Our cabinet doors hang on lift-off hinges whose pins engage by 25 mm. A shut door must not be able to jump off them, yet an open one must lift off freely. Please design the piece on the door that sees to this. There are two doors on each machine, so 120 a year.

Datum is the inside corner between the door's 1.5 mm face sheet and its folded top rim, which has a 1.5 mm bend radius. Measure inward and down. The cabinet's frame is a 5 mm wall, 16.5 to 21.5 mm inward, and the head of its opening is 33.5 mm below the datum. A foam gasket on the frame begins 13.5 mm inward and reaches 8.5 mm down. Assume someone heaves up on the shut door with 500 N.

The simplest catch is a nose that stands under the opening's head while the door is shut and swings out with it. No moving part is needed. I laser-cut it from 3 mm S235, weld it on edge into the door's corner and powder-coat it with the door.

The nose's top lies 35 mm below the datum, 1.5 mm under the opening's head. The door can rise by that much, far less than the pins' 25 mm. It reaches 23.5 mm inward, 2 mm past the frame's inner face, so it bears on the wall's full thickness. Above the nose the lug is only 10.5 mm deep and stays 3 mm clear of the gasket. A 4 mm chamfer clears the door's bend.

The nose is 25 mm high. At most 11 mm from its root, 500 N gives 5,500 / (3 x 25² / 6) = 18 MPa. Its lower tip is rounded to 5 mm.

The model, in CadQuery:

```python
"""Door lug. From the corner of the door's face and top rim, inward and down."""

import cadquery as cq

COLUMN_Y = 592
WALL_T = 5
OPENING_H = 860
DOOR_H = 930
DOOR_D = 16
DOOR_T = 1.5
GASKET_T = 3
GASKET_SQUEEZE = 1
DOOR_FACE = COLUMN_Y + GASKET_T - GASKET_SQUEEZE + DOOR_D
TRAP_T, TRAP_PLAY, TRAP_H = 3, 1.5, 25  # a lug under the opening's head keeps the shut door on its pins
CAM_DEPTH = DOOR_FACE - COLUMN_Y + WALL_T

rim, nose, top = DOOR_D - DOOR_T - 4, CAM_DEPTH - DOOR_T + 2, DOOR_T - (DOOR_H - OPENING_H) / 2 - TRAP_PLAY
part = (
    cq.Workplane("XY")
    .polyline([(0, -4), (0, top - TRAP_H), (nose, top - TRAP_H), (nose, top), (rim, top), (rim, 0), (4, 0)])
    .close()
    .extrude(TRAP_T)
)
for x, y, radius in ((nose, top - TRAP_H, 5), (nose, top, 2), (rim, top, 1)):
    part = part.edges(cq.selectors.NearestToPointSelector((x, y, TRAP_T / 2))).fillet(radius)

result = part
```
